We need a hub that joins an external-rotor motor's magnet ring to its shaft. Heights start at the shaft's collar, on which the hub stands.

The shaft is 21.98 mm across, with a key 3 mm wide that reaches 12.2 mm from the axis and starts at height 2. The magnet ring is bonded on: its seat has a bore of 74.2 mm, from 2.7 to 4.3 mm. The air gap is only 0.5 mm, so the ring must run true. Below, the copper winding reaches 2.0 mm at radii of 23 to 32 mm. Above, a stationary web begins at 5 mm, with a hole 33 mm across. Beyond it a cam rests on the hub at 8.9 mm, pressed down with 40 N.

Speed is 500 rpm, peak torque 0.9 N m. Make 3,000 a year.

Between winding and web there are only 3 mm, so the hub is a thin plate on a tall boss. The plate is 1.6 mm thick, from 2.7 to 4.3 mm, which leaves 0.7 mm to the copper and 0.7 mm to the web. The boss is 29 mm across and clears the web's hole by 2 mm a side. It is 8.9 mm long, so it also sets the cam's height.

With a 0.5 mm air gap, runout matters most. I turn the hub from aluminium 6061 and cut bore, rim and the face that stands on the collar in one chucking. The cam's face is at the other end, so it is cut in a second, parallel to the first face. The rim is 0.02 mm a side under the magnet ring's bore, for the adhesive.

The keyway is broached through to 12.4 mm from the axis, 0.2 mm past the key, and leaves 2.0 mm of boss. At 82 N the key hardly loads it. Fillets of 1 mm join plate and boss, and six 10 mm holes let air through the plate.

CAD program (FreeCAD, mm):

```python
"""Rotor hub, with the cam's end up. The shaft's collar, height 0 in the brief, lies at z = 29.5 here."""

import FreeCAD as App
import Part
from FreeCAD import Vector

LEAD_IN = 0.4
GEAR_Z = 44.35  # middle of the cam that rests on the hub
GENERATOR_H = 11.9  # the cam's height
HUB_BORE_R = 11
SHAFT_COLLAR_Z = (27.5, 29.5)
KEY_W = 3
KEYWAY_R = 12.4
ROTOR_Z = (20.5, 33.8)
ROTOR_SEAT_R = 37.1
HUB_R, HUB_PLATE_T = 14.5, 1.6
HUB_VENTS, HUB_VENT_R, HUB_VENT_D = 6, 24, 10
GLUE = 0.02  # a side, in bonded seats


def section(*corners):
    """Half section to revolve: corners (r, z)."""
    points = [Vector(r, 0, z) for r, z in corners]
    return Part.Face(Part.makePolygon(points + points[:1]))


low, high, top = SHAFT_COLLAR_Z[1], GEAR_Z - GENERATOR_H / 2, ROTOR_Z[1]
rim, under = ROTOR_SEAT_R - GLUE, top - HUB_PLATE_T
hub = section(
    (HUB_BORE_R + LEAD_IN, low), (HUB_R, low), (HUB_R, under), (rim - 0.3, under), (rim, under + 0.3), (rim, top), (HUB_R, top), (HUB_R, high),
    (HUB_BORE_R, high), (HUB_BORE_R, low + LEAD_IN)).revolve(Vector(0, 0, 0), Vector(0, 0, 1), 360)

# the corners between the hub and its plate
corners = [
    e for e in hub.Edges
    if isinstance(e.Curve, Part.Circle)
    and abs(e.Curve.Radius - HUB_R) < 1e-4
    and under - 0.01 < e.Curve.Center.z < top + 0.01
]
hub = hub.makeFillet(1, corners)

keyway = Part.makeBox(KEYWAY_R, KEY_W, high - low, Vector(0, -KEY_W / 2, low))
hub = hub.cut(keyway)
vent = Part.makeCylinder(HUB_VENT_D / 2, high - low, Vector(HUB_VENT_R, 0, low))
for i in range(HUB_VENTS):
    hub = hub.cut(vent.rotated(Vector(0, 0, 0), Vector(0, 0, 1), i * 360 / HUB_VENTS))

result = hub
Part.show(result)
```
